On each end of a cylinder's yoke a small plough parts two strips, one upward and one downward, at up to 1.5 m/s and for millions of passes. Heights count from the bore axis, lengths outward from the yoke head's end face.

- Head face: 21 wide, from 17 to 24 high, with M2.5 threads at 21.2, ±7.9 across. Open grooves at ±7.9, below 18.4, hold wear strips that must not slide out.
- Passage in the head: 10.6 wide, floor at 18.4, with a trough 4.6 wide down to 17.6. The floor's outer corners are rounded to 0.4.
- Cover strip, 10 wide: underside at 19.4 at the face, falling at 5 degrees, home at 15.7 after 41.9. Its barbed legs, 3.7 wide, hang 1.45 lower and must not be touched.
- Sealing strip: rib crest at 10.55 at the face, home at 15.55 after 36.
- Barrel: slot 4 wide, recess 10.4 wide above 15.7.

Greased, -30 to +80 °C; 12,000 a year.

Curved running faces and low friction against plastic strips point to moulded acetal. The mould parts at the face that seats on the yoke, so the seam stays at the edge of the running surfaces.

Two rails, each 2.6 wide, carry the cover strip by its flanges. The trough between them is 4.6 wide and clears the barbed legs. The rails follow the strip's own arc and start at 5 degrees, so the strip meets no kink. Below, a keel 3.4 wide runs in the slot with 0.3 a side and presses the sealing strip's rib down along its arc.

The nose stands out only 5 mm; beyond it the strips run free, until the wiper's pad presses the cover strip into its recess and the piston's land lifts the sealing strip onto its seats. Its tips are rounded to 0.8.

Ears 3 thick take the screws and cover the ends of the wear strip grooves. The rails also reach 2 mm back into the head's passage as pilots, so guide and passage line up before the screws are tight. Square lower edges would clear the passage's rounded corners by only 0.01, less than moulding and extrusion vary. The pilots' outer lower edges therefore have a chamfer of 0.3 along their length, which leaves 0.1.

The model, in build123d:

```python
"""Strip guide. A plough on the end of the yoke's head. Its rails lift the cover strip by the flanges, clear of the barbs, into one flat arch, and its keel leads the sealing strip down."""

import math
from build123d import *

BORE = 25
SLIP = 0.1
M2_5_CLEAR = 2.7
TOP = 16.5
COVER_T = 0.8
COVER_Z = TOP - COVER_T
RIB_Z = 15.55
YOKE_L = 61
HEAD_L = 38
HEAD_W = 21
NECK_W = 3.4
HEAD_Z = 17
HEAD_TOP = 24
DIP, LIFT, LIFT_ANGLE = 5, 3.7, 5  # how far the yoke leads the strips down and up, and the slope on which the cover strip arches into it
WAY_W = 9.8
DECK = 7.4
COVER_WAY_W, COVER_WAY_Z, COVER_WAY_TOP, LEG_WAY_W, LEG_WAY_Z = 10.6, 18.4, 21.7, 4.6, 17.6  # the cover strip's passage
WEB_Z = 16.2
PLOUGH_L, PLOUGH_W, PLOUGH_Z, PLOUGH_R, PILOT_L = 5, 9.8, WEB_Z, 0.8, 2  # strip guide
EAR_T = 3
EAR_SCREWS = [(-7.9, 21.2), (7.9, 21.2)]
RAMP_L = 24.5
ZIP_X = YOKE_L / 2 + RAMP_L  # here the piston's land has the sealing strip back on its seats
MOULD_DRAFT = 0.6
BODY_L = 101
LID_T = 13.5
LID_WALL = 2.5
WIPER_T = LID_T - LID_WALL
WIPER_LIP = 0.6
PRESSER_X = BODY_L / 2 + WIPER_T - WIPER_LIP  # here the wiper's pad has the cover strip back in its recess


def slope(degrees):
    return math.tan(math.radians(degrees))


def both_sides(half):
    """A closed outline from its right half, given from the top down."""
    return [*half, *((-y, z) for y, z in reversed(half) if y)][::-1]


def symmetric(half):
    """A face from the right half of its outline; a third number rounds that corner."""
    with BuildSketch() as outline:
        Polygon(*both_sides([p[:2] for p in half]), align=None)
        for y, z, radius in (p for p in half if len(p) == 3):
            fillet([v for v in outline.vertices() if math.hypot(abs(v.X) - y, v.Y - z) < 1e-4], radius)
    return outline.sketch


def turned(profile):
    """A solid about the x axis from (x, radius) points."""
    with BuildPart() as part:
        with BuildSketch():
            Polygon(*profile, align=None)
        revolve(axis=Axis.X)
    return part.part


def hole(at, along, *steps, point=0, lead=0.0):
    """The room of a stepped hole. Each step is (diameter, depth); the mouth may have a lead-in, and the end a drill's point."""
    mouth = steps[0][0] / 2
    profile, start = [(-1, 0), (-1, mouth + lead), *([(0, mouth + lead)] if lead else [])], lead or None
    for d, depth in steps:
        profile += [(x, d / 2) for x in (start, depth) if x is not None]
        start = depth
    profile.append((start + (steps[-1][0] / 2 / slope(point / 2) if point else 0), 0))
    return Plane(at, z_dir=along).location * Rot(0, -90, 0) * turned(profile)


def strip_way(z, shift, width, home, angle=0):
    """The room beyond a strip's face that lies at z at the end of the yoke's head, shifted by so much from its seat. It falls from there at that angle, and returns in two arcs to the seat at home."""
    run, beyond = home - HEAD_L / 2, z + math.copysign(BORE / 2, shift)
    with BuildPart() as way:
        with BuildSketch(Plane.XZ):
            with BuildLine():
                first = TangentArc((0, z), (run / 2, z - shift / 2 - run * slope(angle) / 8), tangent=(1, -slope(angle)))
                TangentArc(first @ 1, (run, z - shift), tangent=first % 1)
                Polyline((run, z - shift), (run, beyond), (-HEAD_L / 2, beyond), (-HEAD_L / 2, z), (0, z))
            make_face()
        extrude(amount=width / 2, both=True)
    return way.part


with BuildPart() as guide:
    nose = symmetric([(PLOUGH_W / 2, COVER_WAY_TOP), (PLOUGH_W / 2, PLOUGH_Z, 0.5), (NECK_W / 2, PLOUGH_Z, 0.5), (NECK_W / 2, DECK)])
    extrude(Plane.YZ * nose, PLOUGH_L, dir=(1, 0, 0), taper=MOULD_DRAFT)
    # The ears take the screws and shut the wear strips in; the rails reach back into the passage as pilots
    extrude(Plane.YZ * symmetric([(HEAD_W / 2, HEAD_TOP, 1), (HEAD_W / 2, HEAD_Z, 0.5)]), EAR_T, dir=(1, 0, 0))
    with Locations((0, 0, COVER_WAY_Z + SLIP)):
        Box(PILOT_L, COVER_WAY_W - 3 * SLIP, COVER_WAY_TOP - COVER_WAY_Z, align=(Align.MAX, Align.CENTER, Align.MIN))
    for way in ((COVER_Z + LIFT, LIFT, COVER_WAY_W, PRESSER_X, LIFT_ANGLE), (LEG_WAY_Z, LIFT, LEG_WAY_W, PRESSER_X, LIFT_ANGLE), (RIB_Z - DIP, -DIP, WAY_W, ZIP_X)):
        add(strip_way(*way), mode=Mode.SUBTRACT)
    tips = guide.faces().sort_by(Axis.X)[-1].edges().filter_by(Axis.Y).group_by(Axis.Z)
    fillet(tips[0] + tips[-1], PLOUGH_R)
    # The pilots are chamfered at their ends, and along their outer lower edges to clear the passage's rounded corners
    lower = guide.edges().filter_by(Axis.X).group_by(Axis.X)[0].group_by(Axis.Z)[0].sort_by(Axis.Y)
    chamfer([*guide.edges().group_by(Axis.X)[0].filter_by(Axis.Y), lower[0], lower[-1]], 0.3)
    for y, z in EAR_SCREWS:
        add(hole((0, y, z), (1, 0, 0), (M2_5_CLEAR, EAR_T)), mode=Mode.SUBTRACT)

result = guide.part
```
